The rear cover of a robot's screen head closes on a front frame 244 × 159 mm with 32 mm corners, and 1,500 are made a year. From the middle of the face (x across, y up) and the glass, the joint lies 8 mm deep, with a tongue on the frame to 10 mm and four screw bosses ending 22 mm deep at (±80, 60) and (±102, −24); three round ornaments take screws from inside, 29 mm deep, at both sides (y 2) and the top (x 0). Below, a chin liner 112 mm wide fills the underside up to y −47.5, and a fixed drum, 72 mm across and 82 mm long, lies on the tilt axis at y −26, 63 mm deep; inside, a fork reaches 83 mm deep and a 6 W computer round (0, 29) needs air. Behind, there is room to 92 mm.

A deep, curved cover that people see and touch suits a mould, so it is white ABS with a 2.5 mm wall. It reaches 87 mm behind the glass, enough for the fork.

The mould pulls straight back. Sides and top therefore taper by 1.1°, and the four screws sit in 9 mm recesses that run the same way, so one tool stroke forms them. Only the three ornament holes, which point sideways and up, need slides.

The front edge has a rebate that slips over the frame's tongue and hides the joint. Below, the cover is cut away for the chin liner with 0.2 mm of play, and round the drum with a radius of 37 mm, which leaves 1 mm, too little for a finger at any tilt.

Thirteen slots, each 22 × 2.6 mm, let the computer's heat out at the back. They too are narrower than a finger.

The part in CadQuery (millimetres):

```python
"""Head back."""

import math
import cadquery as cq

X, Y, Z = cq.Vector(1, 0, 0), cq.Vector(0, 1, 0), cq.Vector(0, 0, 1)
SIDES = (1, -1)
TILT_DEPTH, TILT_DROP = 63, 26  # tilt axis behind the glass and below the face's middle
COVER_WALL = 2.5
POCKET_WALL = 2.4
DRAFT, SEAM = 1, 0.2
SHOWN_ROOT = 0.25
WELL_D = 9  # recess for a screw's head
VENT_PITCH = 7
BARREL_R = 36
BARREL_HALF = 41
BARREL_GAP = 1
FACE_W = 244
FACE_H = 159
FACE_R = 32
FRAME_DEPTH = 8
HEAD_TAPER = 0.02  # draft of the sides and the top
HEAD_ROWS = [
    *((depth, FACE_W / 2 - (depth - FRAME_DEPTH) * HEAD_TAPER, FACE_H / 2 - (depth - FRAME_DEPTH) * HEAD_TAPER, chin - FACE_H / 2, FACE_R) for depth, chin in ((FRAME_DEPTH, 0), (12, 0.4), (22, 4), (44, 17), (63, 26))),
    (73, 118, 76, -50, 30),
    (80, 111, 69, -45, 28),
    (84, 101, 59, -37, 25),
    (87, 86, 45, -26, 19),
]
DOME_DEPTH = 29
CARRIER_DEPTH, HEAD_BOSS_DEPTH = 10.2, 22
HEAD_SCREWS = [(s * x, y) for s in SIDES for x, y in ((80, 60), (102, -24))]
FORK_HALF = BARREL_HALF + BARREL_GAP
THROAT_W = 108
THROAT_Y = -49.5
THROAT_WALL = 2
SHEET = 3.04


def peg(at, way, d, length, draft=0.0):
    """A round boss or core pin that widens by its draft as it goes."""
    if draft:
        return cq.Solid.makeCone(d / 2, d / 2 + length * math.tan(math.radians(draft)), length, at, way)
    return cq.Solid.makeCylinder(d / 2, length, at, way)


def well(at, way, grow=0.0, length=70):
    """The recess for a screw that bears on the frame at that point; grown by a wall, it is the tower round the recess."""
    return peg(at + way * (POCKET_WALL - grow), way, WELL_D + 2 * grow, length, DRAFT)


def even(rows, count, sizes):
    """Rows at even steps, on curves that pass through the given ones and never overshoot them."""
    steps = [math.dist(a[:sizes], b[:sizes]) ** 0.5 for a, b in zip(rows, rows[1:])]
    rates = [[(v - u) / h for u, v in zip(a, b)] for a, b, h in zip(rows, rows[1:], steps)]
    slopes = [rates[0], *([2 * p * q / (p + q) if p * q > 0 else 0 for p, q in zip(a, b)] for a, b in zip(rates, rates[1:])), rates[-1]]
    out = []
    for i in range(count):
        s, k = i * sum(steps) / (count - 1), 0
        while k < len(steps) - 1 and s > steps[k]:
            s, k = s - steps[k], k + 1
        t, h = s / steps[k], steps[k]
        out.append([(1 + 2 * t) * (1 - t) ** 2 * a + t * (1 - t) ** 2 * h * p + t * t * (3 - 2 * t) * b + t * t * (t - 1) * h * q for a, b, p, q in zip(rows[k], rows[k + 1], slopes[k], slopes[k + 1])])
    return out


def inset(net, wall, first, last):
    """A net of closed rows of points moved inward by a wall; its first and last rows stay level, at those heights."""
    out = []
    for i, row in enumerate(net):
        below, above, n = net[max(i - 1, 0)], net[min(i + 1, len(net) - 1)], len(row)
        across = [row[(j + 1) % n] - row[j - 1] for j in range(n)]
        out.append([p - t.cross(b - a).normalized() * wall for p, t, a, b in zip(row, across, below, above)])
    return [[cq.Vector(p.x, p.y, first) for p in out[0]], *out[1:-1], [cq.Vector(p.x, p.y, last) for p in out[-1]]]


def loop(poles):
    """A closed curve inside its poles."""
    n = len(poles)
    points = [(poles[i - 1] + poles[i] * 4 + poles[(i + 1) % n]) * (1 / 6) for i in range(n)]
    tangent = (poles[1] - poles[-1]) * 0.5
    edge = cq.Edge.makeSpline(
        [*points, points[0]],
        tangents=[tangent, tangent],
        parameters=[float(i) for i in range(n + 1)],
        scale=False,
    )
    return cq.Wire.assembleEdges([edge])


def head_poles(depth, half, top, bottom, r):
    """A rectangle with bowed sides and round corners, clockwise from the chin."""
    mid, h = (top + bottom) / 2, (top - bottom) / 2
    quarter = [(0.45 * half, h), (half - 1.1 * r, h - 1.6), (half - 4.5, h - 4.5), (half - 1.4, h - 1.1 * r), (half, 0.25 * h)]
    side = [*((x, -y) for x, y in quarter), (half, 0), *quarter[::-1]]
    return [cq.Vector(x, mid + y, -depth) for x, y in [(0, -h), *((-x, y) for x, y in side), (0, h), *side[::-1]]]


def face_outline(less, depth):
    return loop(head_poles(depth, FACE_W / 2 - less, FACE_H / 2 - less, less - FACE_H / 2, FACE_R - less))


def face_block(*levels):
    """A solid through the face's outline at levels of (inset, depth)."""
    return cq.Solid.makeLoft([face_outline(*level) for level in levels], True)


def skull(wall=0.0):
    net = inset([head_poles(*r) for r in even(HEAD_ROWS, 20, 2)], wall, wall / 8 - HEAD_ROWS[0][0], wall - HEAD_ROWS[-1][0])
    return cq.Workplane(obj=cq.Solid.makeLoft([loop(r) for r in net]))


def dome_holes():
    """Holes in both ears and the crown, square to the drafted walls of the head."""
    lean = (DOME_DEPTH - FRAME_DEPTH) * HEAD_TAPER
    holes = []
    for way, half, rise in ((X, FACE_W / 2, 2), (X * -1, FACE_W / 2, 2), (Y, FACE_H / 2, 0)):
        at = way * (half - lean) - Z * DOME_DEPTH + Y * rise
        out = (way - Z * HEAD_TAPER).normalized()
        holes.append(peg(at - out * (COVER_WALL + 0.5), out, 3.2, 60))
    return holes


def head_wells(grow=0.0):
    return [well(cq.Vector(x, y, -HEAD_BOSS_DEPTH), Z * -1, grow) for x, y in HEAD_SCREWS]


def throat(grow=0.0, sunk=0.0):
    """The hollow under the head that the neck stands in; grown by a wall, it is the liner's outside."""
    length, draft = 100, 0.5
    wide = grow + length * math.tan(math.radians(draft))
    top = grow + sunk - CARRIER_DEPTH - SHEET - THROAT_WALL
    outline = cq.Sketch().rect(THROAT_W + 2 * wide, 60 + 2 * wide).vertices().fillet(3 + wide)
    return (
        cq.Workplane("XY", origin=(0, THROAT_Y - 30, top - length))
        .placeSketch(outline)
        .extrude(length, taper=draft)
    )


def barrel_way():
    return peg(cq.Vector(-FORK_HALF, -TILT_DROP, -TILT_DEPTH), X, 2 * (BARREL_R + BARREL_GAP), 2 * FORK_HALF)


def head_rebate():
    return face_block((1.25, FRAME_DEPTH - 1), (1.35, FRAME_DEPTH + 2.3))


# the room inside, less the screw towers, which are rounded at their roots
room = skull(COVER_WALL)
for tower in head_wells(POCKET_WALL):
    room = room.cut(tower)
room = (
    room.edges()
    .filter(lambda e: abs(e.Center().x) > 50 and e.geomType() not in ("LINE", "CIRCLE"))
    .fillet(SHOWN_ROOT * POCKET_WALL)
)

back = skull().cut(room).cut(head_rebate())
for recess in head_wells():
    back = back.cut(recess)
back = back.cut(throat(THROAT_WALL + SEAM, 8))
for hole in dome_holes():
    back = back.cut(hole)
back = back.cut(barrel_way())
for x, y in HEAD_SCREWS:
    back = back.cut(peg(cq.Vector(x, y, -HEAD_BOSS_DEPTH), Z * -1, 3.2, 5))

# vents over the computer
vents = (
    cq.Workplane("XY", origin=(0, 30, -76))
    .rarray(VENT_PITCH, 1, 13, 1)
    .slot2D(22, 2.6, 90)
    .extrude(-20)
)
back = back.cut(vents)

result = back
```
